A miniature stapler's arm swings through 15° on this pin, between two plastic cheeks of its base. From the middle of the hinge, each cheek's inner face is 7.6 mm out, and its 2.55 mm hole runs to the floor of a round recess at 9.3 mm. The recess is 5 mm in diameter and opens at the cheek's outer face, 11.3 mm out. The arm between them is 15 mm wide with a 2.6 mm hole in each of its two side walls. A hard press on the front or rear rim of the stapler's cap puts 35 N on the hinge. The pin must not work loose or stand out at either side, and it goes in from one side only. 200,000 are needed a year.

The pin has to grip one cheek and let the arm turn, so only one end is made tight. It is cold-headed from C10C wire, knurled by rolling and blackened.

The shank is 2.5 mm, with 0.1 mm of play in the arm. Two shear planes share the 35 N: 35 / (2 × 4.9) = 3.6 MPa. Under the head, 1.6 mm of knurl with a mean diameter of 2.59 mm bites into the 2.55 mm hole, within the 1.7 mm of wall there.

The head, 4.6 × 1 mm, stops on the recess floor and lies about 1 mm below the cheek's face. The 19 mm shank ends 0.4 mm past the opposite recess floor, so it fills that hole and stays hidden. A 0.35 mm chamfer leads it through the four holes.

The model, in OpenSCAD:

```openscad
// Hinge pin, knurled under its head. Z runs along the hinge; z = 0 is the head's underside, on the recess floor 9.3 mm from the hinge's middle.

$fn = 96;

PIN_D = 2.5;
PIN_L = 19;
PIN_HEAD_D = 4.6;
PIN_HEAD_H = 1;
PIN_HEAD_R = 0.25;
CHEEK_HOLE = 2.55;
KNURL_D = CHEEK_HOLE + 0.04;  // drawn smooth at its mean diameter; its crests stand 0.2 over the cheek's hole
KNURL_L = 1.6;

// Quarter circle about c, counterclockwise from angle a
function quarter(c, r, a) =
    let (n = $fn / 4)
    [for (i = [0:n]) c + r * [cos(a + 90 * i / n), sin(a + 90 * i / n)]];

module pin() {
    rotate_extrude()
        polygon(concat(
            [
                [0, -PIN_L],
                [PIN_D / 2 - 0.35, -PIN_L],
                [PIN_D / 2, -PIN_L + 0.35],
                [PIN_D / 2, -KNURL_L - 0.2],
                [KNURL_D / 2, -KNURL_L],
                [KNURL_D / 2, 0],
            ],
            quarter([PIN_HEAD_D / 2 - PIN_HEAD_R, PIN_HEAD_R], PIN_HEAD_R, -90),
            quarter([PIN_HEAD_D / 2 - PIN_HEAD_R, PIN_HEAD_H - PIN_HEAD_R], PIN_HEAD_R, 0),
            [[0, PIN_HEAD_H]]
        ));
}

pin();
```
